A welding robot carries its wire feeder behind the elbow. This part holds the feeder there. Datum: the elbow's mounting face, z = 0, with x forward along the arm, y across and z up.

- Elbow: four M6 threads at x = ±25, y = 25 and −45. Between x = −90 and 90 nothing may go below z = 0.
- Feeder: 6.4 kg, centre of mass at x = −177, z = 127. Four M8 screws at x = −205 and −113, y = 22 and −62, in insulating bushes with 11 mm collars. The feeder's underside is at z = 29; it stands on four insulating spacers round these screws, 20 mm across and 26 long.
- Load: 630 N at the centre of mass, in any direction in the x–z plane (about 10 g).
- A 6 mm lead runs along y = 48, z = 24, from x = 16 to −224, and needs tying at three places with 4.8 mm ties.
- A moving lug sweeps past from y = 60 outward.
- Spatter and dust. 300 a year.

The feeder hangs out behind the elbow's screws, so bending beside them decides the section. At x = −44 the lever is √(133² + 124²) = 182 mm, and the moment 630 × 0.182 = 115 N m. A flat 3 mm plate, 150 wide, has a modulus of 225 mm³ and would see 510 MPa. Turning up both long edges to 27 mm gives 647 mm³, even through the largest eyes: 177 MPa, half of S355's yield.

The channel is 357 mm long. It is laser-cut with all its holes and bent twice at 3 mm inside radius, so it needs no welding or machining. The flanges stop 2 mm under the feeder.

The M6 holes are 6.6 mm and the feeder's 11.5, to pass the bush collars. Each flange has a row of 23 eyes, alternately 5 and 11 mm, at 15 mm pitch. Three of the large ones take the lead's ties. The eyes start 5.5 mm above the bend, so bending doesn't pull them oval. Paint keeps off rust.

The model, in build123d:

```python
"""Feeder bracket."""

import math
from build123d import *

CLEAR = {3: 3.4, 4: 4.5, 5: 5.5, 6: 6.6, 8: 9, 10: 11, 12: 13.5, 20: 22}
BRACKET_U = (-312, 45)
BRACKET_W = (-45, 105)
BRACKET_H = 27
BRACKET_T = 3
FEEDER_FEET = (-205, -113)
WAYS = {"+Z": ((1, 0, 0), (0, 0, 1)), "-Z": ((1, 0, 0), (0, 0, -1)), "+X": ((0, 1, 0), (1, 0, 0)), "-X": ((0, 1, 0), (-1, 0, 0)), "+Y": ((1, 0, 0), (0, 1, 0)), "-Y": ((1, 0, 0), (0, -1, 0))}


def seat(x, y, z, way="+Z"):
    """A place on a face; its z points out of the metal."""
    return Location(Plane((x, y, z), *WAYS[way]))


def outline(points, r=0):
    """A face through corners (x, y) or (x, y, radius); r rounds those that name no radius."""
    face = Face(Wire.make_polygon([(p[0], p[1], 0) for p in points]))
    face = face if face.normal_at().Z > 0 else Face(Wire.make_polygon([(p[0], p[1], 0) for p in points[::-1]]))
    for p in points:
        if radius := p[2] if len(p) > 2 else r:
            face = face.fillet_2d(radius, [min(face.vertices(), key=lambda v: math.hypot(v.X - p[0], v.Y - p[1]))])
    return face


def prism(face, z0, z1):
    return extrude(Pos(0, 0, z0) * face, z1 - z0, dir=(0, 0, 1), clean=False, mode=Mode.PRIVATE).solid()


def rod(d, z0, z1):
    return Pos(0, 0, min(z0, z1)) * Solid.make_cylinder(d / 2, abs(z1 - z0))


ALONG = seat(0, 0, 0, "+X")  # lays the section's Z along the bracket's X


def bent_section(points, t, r):
    """The section of a sheet that is bent to the left at each inner point; the points are the corners of its outer face."""
    edge = [Vector(*p) for p in points]
    left = [Vector(0, 0, 1).cross(b - a).normalized() for a, b in zip(edge, edge[1:])]
    inner = [p + (a + b) / (1 + a.dot(b)) * t for p, a, b in zip(edge, left[:1] + left, left + left[-1:])]
    corners = [[(p.X, p.Y, radius if 0 < k < len(edge) - 1 else 0) for k, p in enumerate(side)] for side, radius in ((edge, r + t), (inner, r))]
    return outline(corners[0] + corners[1][::-1])


FEEDER_BUSH = 11  # collar of the insulating bushes
BRACKET_HOLES = [(u, -w) for u in (-25, 25) for w in (-25, 45)]
FEEDER_HOLES = [(u, -w) for u in FEEDER_FEET for w in (-22, 62)]
BRACKET_EYES = [(BRACKET_U[0] + 13.5 + 15 * k, 17, 5 if k % 2 == 0 else 11) for k in range(23)]  # along, height, diameter

(u0, u1), (far, near), t = BRACKET_U, BRACKET_W, BRACKET_T
with BuildPart() as bracket:
    add(ALONG * prism(bent_section([(-near, BRACKET_H), (-near, 0), (-far, 0), (-far, BRACKET_H)], t, t), u0, u1))
    add([Pos(*p) * rod(CLEAR[6], -1, t + 1) for p in BRACKET_HOLES] + [Pos(*p) * rod(FEEDER_BUSH + 0.5, -1, t + 1) for p in FEEDER_HOLES], mode=Mode.SUBTRACT)
    add([seat(u, 0, h, "+Y") * rod(d, -near - 1, 1 - far) for u, h, d in BRACKET_EYES], mode=Mode.SUBTRACT)

result = bracket.part
```
